Eight loose needle rollers carry the tilting load between two discs of an exoskeleton's joint. Something has to keep them in place and pointing at the axis.

- Rollers: Ø2 × 7.8, middles at radius 37, in pairs 3° each side of four stations 90° apart.
- The discs' faces are 0.4 mm apart. The rollers' axes lie 0.5 mm from the first face, and their tracks are sunk into both discs.
- The discs turn 6° each way against each other, so the rollers travel half of that.
- A Ø20.01 shaft passes through the middle.
- Four Ø8 posts on one disc cross the gap at radius 19, at 50°, 130°, 230° and 310° from the first station.
- Springs cross the gap between stations; keep within 4 mm of each station's centre line between radii 24 and 31, and within 7 mm beyond.
- Grease lubrication. 720 a year.

The gap of 0.4 mm decides the form: a flat cross of 0.2 mm phosphor bronze shim, which leaves room for grease and runs well against steel. It is cut from sheet, windows and bore first, while the sheet still holds the part steady.

A Ø20.3 bore centres it on the shaft. The hub's radius of 14 stays 1 mm inside the posts, whose inner edges lie at radius 15. Four spokes 4 mm wide pass between the posts and leave the springs free.

Each spoke ends in an 11 mm square pad with two windows of 2.2 × 8, which is 0.1 mm of room all round a roller. The windows are turned 3° to each side, so every roller points at the axis and rolls without skewing. The sheet meets the rollers about 0.3 mm from their axes, where they are still about 1.9 mm wide, so they cannot slip under it. Inside corners of the cross have a 1 mm radius.

The part in FreeCAD (millimetres):

```python
"""Needle cage."""

import math

import FreeCAD as App
import Part
from FreeCAD import Vector

ROLLER_D = 2
ROLLER_L = 7.8
ROLLER_SPREAD = 3
NEEDLE_CAGE = dict(t=0.2, hub=14, spoke=4, pad=11, room=0.1, bore=20.3)
RACE_AT, RACE_R = (0, 90, 180, 270), 37


def ring_of(shape, angles):
    """Copies of a shape, turned about the Z axis."""
    return [shape.rotated(Vector(0, 0, 0), Vector(0, 0, 1), a) for a in angles]


def upright(shape):
    """The straight edges along Z of a plate that is centred on the XY plane."""
    return [e for e in shape.Edges if len(e.Vertexes) == 2 and abs(e.CenterOfMass.z) < 1e-6]


ROLLER_AT = [a + s * ROLLER_SPREAD for a in RACE_AT for s in (-1, 1)]


def make_needle_cage():
    """A cross of shim stock on the joint's shaft; it keeps the rollers radial, and turns half as far as one disc does against the other."""
    t, hub, spoke, pad, room, bore = NEEDLE_CAGE.values()
    arm = Part.makeBox(spoke, RACE_R, t, Vector(-spoke / 2, 0, -t / 2))
    end = Part.makeBox(pad, pad, t, Vector(-pad / 2, RACE_R - pad / 2, -t / 2))
    end = end.makeFillet(2, upright(end))
    arm = arm.fuse(end).removeSplitter()
    cage = Part.makeCylinder(hub, t, Vector(0, 0, -t / 2))
    cage = cage.multiFuse(ring_of(arm, RACE_AT)).removeSplitter()

    # inside corners, where the spokes meet the hub and the pads
    corners = (hub, math.hypot(spoke / 2, RACE_R - pad / 2))
    inside = [
        e for e in upright(cage)
        if any(abs(math.hypot(e.CenterOfMass.x, e.CenterOfMass.y) - r) < 0.01 for r in corners)
    ]
    cage = cage.makeFillet(1, inside)

    width, length = ROLLER_D + 2 * room, ROLLER_L + 2 * room
    window = Part.makeBox(width, length, 2 * t, Vector(-width / 2, RACE_R - length / 2, -t))
    cage = cage.cut(ring_of(window, ROLLER_AT))
    return cage.cut(Part.makeCylinder(bore / 2, 2 * t, Vector(0, 0, -t)))


result = make_needle_cage()
Part.show(result)
```
